Each side of a small quadcopter has two ring guards, front and rear, with blue lamps inside. This piece closes both from above and spreads the light. The frame's guards and the roof's edges are the same when turned half round. 400,000 a year.

Datum: midway between the four rotors, on the floor; z up; left side; mm.

- Rotor axes at (41.5, ±29.3). Blade tips at radius 21.8, z 29.5 to 30.6; air enters from above.
- Frame: outer wall ends at radius 29.65, z 28.9, and between the guards at x 51.3; inner wall at radius 24.5, z 25.6.
- Screw sockets, bore 2.9, at (62.6, ±11.0), (55.5, ±53.5) and (32, 0). Seats at z 25.6; 1.4 × 4 screws from below, heads at z 24.8.
- Roof shell ends at x 22.4, its top there at z 31.9 at y 0 and 30.2 at y ±51; to be met flush.
- Lamp strip at radius 25.6, top at z 26.0: must not rise.
- Infrared emitter, 5.4 across, axis y 0, z 26.2, from x 41 to 48: must not rise.
- Takes wall bumps and a 1 m fall of a 60 g aircraft.

Bumps and light together point to clarified polypropylene, tinted blue: it bends with the guard where a brittle clear plastic could crack. Injection moulded at 0.7 mm, it stays light. But by itself clarified polypropylene this thin is nearly clear, and behind its smooth faces the lamps, 9 mm apart, show as points and their light is hardly spread. A matt mould face would barely blur them, since the underside lies only about 2 mm above the lamps. So the polypropylene is given a light-scattering additive that turns it milky. The rings will still glow brighter over each lamp, and more additive evens the glow but dims it, so the dose must be settled on trial mouldings over a lit strip.

Since the guards and the roof's edges repeat after a half turn, the same piece turned round fits the other side, and one mould serves left and right. Its two rings are alike.

The inner edge starts at radius 24.5, flush with the frame's bore, and curves up and outward as a bell mouth to a crest at z 30.2, which rises to meet the roof at z 31.9. The blade tips turn level with the crest, so the curve lies mostly below them: it does not guide air into the rotor, but eases what is drawn in past the tips down the bore, and leaves a broad surface to glow. The rim ends at radius 29.8.

Five 2.7 mm bosses with 1.1 mm pilots drop into the sockets with 0.1 mm all round at their tips. Thin ribs end 0.1 mm above the lamp strip, and one more has a hollow that lies over the emitter. The gate is on a lug under the edge that meets the roof, where its mark is hidden.

The model, in CadQuery:

```python
"""Guard diffuser. The milky top of the two guards of one side, in blue PP with a light-scattering additive."""

import math
import cadquery as cq

WALL = 1  # thickness of the gate lug
THIN = 0.7  # walls and ribs of this piece, in PP
DRAFT = 1
SEAM = 0.1  # gap between the ribs and the lamp strip
ROTOR_X, ROTOR_Y = 41.5, 29.3
BORE_R, RIM_R, RIM_EDGE = 24.5, 29.8, 0.6
DECK_Z, SKIRT_Z, SEAM_Z, CREST_Z = 22.6, 25.6, 28.9, 30.2
FLOOR_Z = DECK_Z + THIN
WEB_X, SPLIT_X, LUG_Y = 52, 22.5, 47
FAIRING = [(0, 4.1, 29.6), (9, 4.5, 30.6), (18, 5.4, 32.2), (27, 6.4, 34.8), (36, 7.2, 38.2), (45, 7, 40), (54, 5.8, 37.2), (63, 4.4, 33.6),
           (72, 3.3, 31.4), (81, 2.7, 30.2), (90, 2.5, 29.9), (99, 2.7, 30.2), (108, 3.3, 31.2), (117, 3.9, 33), (126, 4.1, 35)]
FAIRING_RISE, FAIRING_COVE, FAIRING_ROOT = 3.2, 1.6, 16
GATE_LUG_W = 3.2
GATE_LUG_Z = 28.7
DIFFUSER_GATE_Y = 3.4
SCREW_L = 4
PILOT_D = 1.1
BOSS_D = 2.7
SEAT_Z = 24.8
JOINT_Z = 25.6
BOSS_R, GUARD_BOSSES = 27.9, (-49, -150)  # angles as for on_guard
WEB_BOSS_X = 32
EMITTER_X, EMITTER_Z, EMITTER_L, EMITTER_D = 41, 26.2, 7, 5.4
STRIP_R = 25.6
STRIP_H = 2.7
STRIP_KEEPERS = (-10, -90, -170)
SIDES = (1, -1)
LEAN = math.tan(math.radians(DRAFT))


def block(x0, x1, y0, y1, z0, z1):
    return cq.Workplane("XY", origin=(x0, y0, z0)).box(x1 - x0, y1 - y0, z1 - z0, centered=False)


def post(x, y, d, root, tip):
    """A drafted round post that hangs from its root, d across at its tip."""
    height = root - tip
    return cq.Workplane(obj=cq.Solid.makeCone(d / 2, d / 2 + height * LEAN * 0.7, height, cq.Vector(x, y, tip), cq.Vector(0, 0, 1)))


def rods(places, d, z0, z1):
    return cq.Workplane("XY", origin=(0, 0, z0)).pushPoints(places).circle(d / 2).extrude(z1 - z0)


def on_guard(radius, angle):
    """A place about the rear left rotor; the angle runs from the web toward the fuselage."""
    return ROTOR_X - radius * math.sin(math.radians(angle)), ROTOR_Y - radius * math.cos(math.radians(angle))


def guard_plane(angle):
    """A radial plane of the rear left guard: x is the radius, y the height."""
    way = cq.Vector(*on_guard(1, angle)) - cq.Vector(ROTOR_X, ROTOR_Y)
    return cq.Plane(origin=(ROTOR_X, ROTOR_Y, 0), xDir=way, normal=way.cross(cq.Vector(0, 0, 1)))


ROTORS = [(ROTOR_X, -ROTOR_Y), (ROTOR_X, ROTOR_Y)]
DIFFUSER_SCREWS = [(x, s * y) for x, y in (on_guard(BOSS_R, a) for a in GUARD_BOSSES) for s in SIDES] + [(WEB_BOSS_X, 0)]


def fairing_end(inset):
    """The body that bounds the fairing at the lugs: its end leans in by the draft, and by 42 degrees near the crest."""
    steep = math.tan(math.radians(42))
    low_y = LUG_Y + SEAM_Z * LEAN - inset / math.cos(math.radians(DRAFT))  # both faces, carried down to z = 0
    high_y = LUG_Y + (CREST_Z - 0.75) * steep - inset / math.cos(math.radians(42))
    bend = (high_y - low_y) / (steep - LEAN)
    points = [(0, 0), (low_y, 0), (low_y - bend * LEAN, bend), (high_y - 60 * steep, 60), (0, 60)]
    return cq.Workplane("YZ").polyline(points).close().extrude(80)


def wing_height(radius, angle):
    """The fairing's crest: it rises toward the fuselage, most at the web, and dies out at the lugs."""
    x, y = on_guard(radius, angle)
    u = (ROTOR_X - x) / (ROTOR_X - FAIRING_ROOT)
    run_out = min(max((FAIRING[-1][0] - angle) / 45, 0), 1)
    along = (0.42 + 0.45 * math.exp(-(y / 19) ** 2)) * run_out ** 2 * (3 - 2 * run_out)
    return CREST_Z + (FAIRING_RISE * u ** 2 + FAIRING_COVE * min(u, 1.25) ** 8) * along


def wing_point(radius, angle, inset):
    """A point of the crest, or of the face that lies inset under it, and the way that the crest runs there."""
    way = cq.Vector(0.02, wing_height(radius + 0.01, angle) - wing_height(radius - 0.01, angle)).normalized()
    return cq.Vector(radius + way.y * inset, wing_height(radius, angle) - way.x * inset), way


def bell_mouth(angle, width, inset):
    """A section of the guard, begun with the curve from the lip to the crest, and the crest's point."""
    lip = cq.Vector(BORE_R + inset, SKIRT_Z)
    crest, way = wing_point(BORE_R + width, angle, inset)
    controls = [lip + cq.Vector(0.02, 0.5) * (crest.y - SKIRT_Z), crest - way * (0.55 * (crest.x - lip.x)), crest]
    return cq.Workplane(guard_plane(angle)).moveTo(lip.x, lip.y).bezier(controls, includeCurrent=True), crest


def guard_top(inset):
    """The rear left guard's top with its fairing, solid from below; with an inset, the room under it."""
    lip_r, foot = BORE_R + inset, SKIRT_Z - 2
    sections = []
    for angle, width, outer in FAIRING:
        mouth, crest = bell_mouth(angle, width, inset)
        points = [wing_point(BORE_R + width + (outer - BORE_R - width) * k / 5, angle, inset)[0] for k in range(1, 6)]
        section = (
            mouth.spline(points, parameters=list(range(6)), includeCurrent=True)
            .lineTo(points[-1].x, foot)
            .lineTo(lip_r, foot)
            .close()
        )
        sections.append(section.val())
    fairing = cq.Workplane(obj=cq.Solid.makeLoft(sections)).intersect(fairing_end(inset))

    profile, crest = bell_mouth(0, FAIRING[0][1], inset)
    rim, edge = RIM_R - inset, RIM_EDGE - inset
    if edge > 0:
        profile = profile.lineTo(rim - edge, crest.y).tangentArcPoint((edge, -edge))
    else:
        profile = profile.lineTo(rim, crest.y)
    ring = (
        profile.lineTo(rim, foot)
        .lineTo(lip_r, foot)
        .close()
        .revolve(360 - FAIRING[-1][0], (0, 0, 0), (0, 1, 0))
        .intersect(block(0, 80, 0, 80, 0, 60))
    )
    web = (
        block(ROTOR_X, WEB_X - inset, 0, 2.4, foot, crest.y)
        .cut(rods([(ROTOR_X, ROTOR_Y)], 2 * crest.x, 0, 60))
        .cut(rods([(WEB_X + 0.9, 0)], 3 + 2 * inset, 0, 60))
    )
    return fairing.union(ring).union(web)


def under_seam():
    """All below the covers' edges: the seam outside, the skirts in the guards."""
    return block(-90, 90, -90, 90, 0, SEAM_Z).cut(rods(ROTORS, 2 * (BORE_R + 2.6), SKIRT_Z, 40))


def gate_lug(x, y):
    return block(x, x + WALL, y - GATE_LUG_W / 2, y + GATE_LUG_W / 2, GATE_LUG_Z, 33)


def diffuser_body(inset):
    rear = guard_top(inset).intersect(block(SPLIT_X - 1 - inset, 80, -1, 80, 0, 60))
    return rear.union(rear.mirror("XZ"))


def emitter_room():
    return cq.Workplane("YZ", origin=(EMITTER_X, 0, EMITTER_Z)).circle(EMITTER_D / 2 + 0.1).extrude(EMITTER_L)


def strip_keeper(angle):
    """A rib in the diffuser that keeps the lamp strip down on its floor. It is THIN at its top, and less below."""
    foot, top = FLOOR_Z + STRIP_H + SEAM, 32
    points = [(BORE_R, foot), (STRIP_R + 0.4, foot), (STRIP_R + 0.5, top), (BORE_R, top)]
    sides = [
        cq.Wire.makePolygon([cq.Vector(r, z, s * (THIN / 2 - (top - z) * LEAN * 0.6)) for r, z in points], close=True)
        for s in SIDES
    ]
    return cq.Workplane(obj=cq.Solid.makeLoft(sides, True).moved(cq.Location(guard_plane(angle))))


diffuser = (
    diffuser_body(0)
    .cut(diffuser_body(THIN))
    .cut(under_seam())
    .intersect(block(SPLIT_X, 80, -80, 80, 0, 60))
)

keeper = block(EMITTER_X + 3, EMITTER_X + 3 + THIN, -2, 2, EMITTER_Z + EMITTER_D / 2 - 0.8, 32).cut(emitter_room())  # lies on the infrared emitter
features = keeper.union(gate_lug(SPLIT_X, DIFFUSER_GATE_Y))
for x, y in DIFFUSER_SCREWS:
    features = features.union(post(x, y, BOSS_D, 32, JOINT_Z))
for angle in STRIP_KEEPERS:
    stop = strip_keeper(angle)
    features = features.union(stop).union(stop.mirror("XZ"))

diffuser = diffuser.union(features.intersect(diffuser_body(THIN / 2)))
diffuser = diffuser.cut(rods(DIFFUSER_SCREWS, PILOT_D, JOINT_Z - 1, SEAT_Z + SCREW_L + 0.5))

result = diffuser
```
